- Job: the downstream half of a single-use syringe filter. It carries the membrane, collects the filtrate and delivers it through a spout.
- Datum: the membrane's lower face, inlet side up, all on one axis.
- Membrane: 28 × 0.12 mm. Its central 25 mm must stay open, with no free span over 1.5 mm. No liquid may pass round its edge.
- Inlet half, in polypropylene: its 28.2 mm pilot starts to widen 0.55 mm above the datum and is 28.7 mm across from 0.8 mm up. Its flange starts at 1.9 mm. The joint is permanent and tight.
- A ring wraps the rim. Its rear lip lies 1.6 to 2.6 mm below the datum, outside 27 mm diameter.
- Spout: male Luer slip, tip 3.925 to 3.990 mm, 6% taper, at least 7.5 mm long. It enters a 6 mm vial mouth by 9 mm.
- Load: 6 bar through the membrane, 377 N at the joint.
- Liquid held below the membrane: 85 µL at most.
- Water-based samples up to 100 °C at 3 bar; gamma sterilisation.
- 5 million a year.

The joint calls for the inlet half's own polymer, so this is gamma-stable medical PP, injection moulded in a straight pull. The whole spout cone lies in one mould half, so no seam crosses the seal.

The membrane rests on ribs between grooves 0.5 mm wide and 0.2 mm deep. Eight 0.8 mm drains lead to the port. A bar across the central well keeps the free span to about 1.3 mm. Grooves, drains and bore hold about 70 µL.

A 0.1 mm bead at 25.7 mm diameter is melted into the membrane's edge as its seal. The seat is 28.3 mm wide: it clears the pilot by 0.05 mm a side, and the wider spigot melts into it by 0.2 mm a side under ultrasound.

The plate is about 2.5 mm thick at the outermost groove and thickens towards the spout. An 8 mm cone on a 5 mm stem reaches 10.5 mm into the vial. A 1 mm step takes the ring's lip.

The part in CadQuery (millimetres):

```python
"""Outlet half."""

from math import radians, tan
import cadquery as cq

DRAFT, RIM_DRAFT = 1, 5
MEMBRANE_D = 28
DISC_PLAY = 0.15  # a side: the membrane in its seat
OPEN_D, GROOVE_PITCH = 25, 1
FLANK, ROOT_ROUND = 0.15, 0.15  # section of the grooves
CHANNELS, CHANNEL_W = 8, 0.8
BEAD_R, BEAD_W, BEAD_H = 12.85, 0.6, 0.1  # a hot die melts it into the membrane's pores
WELD_Z = 1.4
FLANGE_D = 32.6
OUTLET_ROUND = 1.2
SEAT_R = MEMBRANE_D / 2 + DISC_PLAY
LUER_TAPER = 0.06
TIP_D, CONE_L, TIP_ROUND = 3.96, 8, 0.3
STEM_D, SPOUT_L, STEM_FILLET = 5, 11.5, 1.5
BORE_D, BORE_DRAFT = 1.7, 0.5
OUTLET_GROOVES, OUTLET_GROOVE_W, OUTLET_RIB_H = 11, 0.5, 0.2
BRIDGE_L, BRIDGE_W, BRIDGE_H = 3.4, 0.5, 0.6
OUTLET_WALL, BACK_SLOPE = 2.4, 4
BACK_STEP, STEP_ROUND = 1, 0.4  # the ring's rear lip fills this step
BACK_Z = -OUTLET_RIB_H - OUTLET_WALL
FLANGE_Z = BACK_Z + BACK_STEP
TIP_Z = BACK_Z - SPOUT_L
SHOULDER_Z = TIP_Z + CONE_L
RING_OPENING = 27


def lean(height, angle=DRAFT):
    return height * tan(radians(angle))


def trough(width, depth):
    return cq.Sketch().polygon([(-width / 2, 0), (width / 2, 0), (width / 2 - FLANK, depth),
                                (FLANK - width / 2, depth), (-width / 2, 0)])


def flow_field(grooves, width, depth):
    """Ring grooves, radial channels and the well in the middle, from z = 0 up to depth."""
    radii = [(OPEN_D - width) / 2 - k * GROOVE_PITCH for k in range(grooves)]
    well = OPEN_D / 2 - grooves * GROOVE_PITCH
    well_section = (
        cq.Sketch()
        .polygon([(0, 0), (well, 0), (well - FLANK, depth), (0, depth), (0, 0)])
        .vertices(">Y and (not <X)").fillet(ROOT_ROUND).reset()
    )
    groove_section = trough(width, depth).vertices(">Y").fillet(ROOT_ROUND).reset()
    field = cq.Workplane("XZ").placeSketch(well_section).revolve(360, (0, 0, 0), (0, 1, 0))
    for r in radii:
        field = field.union(
            cq.Workplane("XZ")
            .placeSketch(groove_section.moved(cq.Location(cq.Vector(r, 0, 0))))
            .revolve(360, (0, 0, 0), (0, 1, 0))
        )
    channel = cq.Workplane("XZ").placeSketch(trough(CHANNEL_W, depth)).extrude(radii[0], both=True)
    for k in range(CHANNELS // 2):
        field = field.union(channel.rotate((0, 0, 0), (0, 0, 1), k * 360 / CHANNELS))
    return field


floor, step = -OUTLET_RIB_H, RING_OPENING / 2 + lean(BACK_STEP, RIM_DRAFT)
port = BORE_D / 2 - lean(floor - TIP_Z, BORE_DRAFT)
root = BACK_Z - lean((RING_OPENING - STEM_D) / 2, BACK_SLOPE)

profile = cq.Sketch().polygon([
    (0, 0), (SEAT_R, 0), (SEAT_R, WELD_Z),
    (FLANGE_D / 2, WELD_Z), (FLANGE_D / 2 - lean(WELD_Z - FLANGE_Z), FLANGE_Z),
    (step, FLANGE_Z), (RING_OPENING / 2, BACK_Z), (STEM_D / 2, root),
    (STEM_D / 2 - lean(root - SHOULDER_Z), SHOULDER_Z), ((TIP_D + LUER_TAPER * CONE_L) / 2, SHOULDER_Z),
    (TIP_D / 2, TIP_Z), (BORE_D / 2, TIP_Z), (port, floor), (0, floor), (0, 0),
])
for corner, radius in [((SEAT_R, 0), ROOT_ROUND), ((FLANGE_D / 2, FLANGE_Z), OUTLET_ROUND), ((step, FLANGE_Z), STEP_ROUND),
                       ((STEM_D / 2, root), STEM_FILLET), ((TIP_D / 2, TIP_Z), TIP_ROUND)]:
    profile = profile.vertices(cq.selectors.NearestToPointSelector((*corner, 0))).fillet(radius).reset()

bead = (
    cq.Workplane("XZ")
    .moveTo(BEAD_R - BEAD_W / 2, 0)
    .threePointArc((BEAD_R, BEAD_H), (BEAD_R + BEAD_W / 2, 0))
    .close()
    .revolve(360, (0, 0, 0), (0, 1, 0))
)
outlet = (
    cq.Workplane("XZ")
    .placeSketch(profile)
    .revolve(360, (0, 0, 0), (0, 1, 0))
    .union(bead)
    .cut(flow_field(OUTLET_GROOVES, OUTLET_GROOVE_W, OUTLET_RIB_H).rotate((0, 0, 0), (1, 0, 0), 180))
)

# Bridge that keeps the membrane out of the port, set between the drains
for height in (OUTLET_RIB_H, -BRIDGE_H):
    bridge = (
        cq.Workplane("XY", origin=(0, 0, floor))
        .rect(BRIDGE_L, BRIDGE_W)
        .extrude(height, taper=RIM_DRAFT)
        .rotate((0, 0, 0), (0, 0, 1), 180 / CHANNELS)
    )
    outlet = outlet.union(bridge)

result = outlet
```
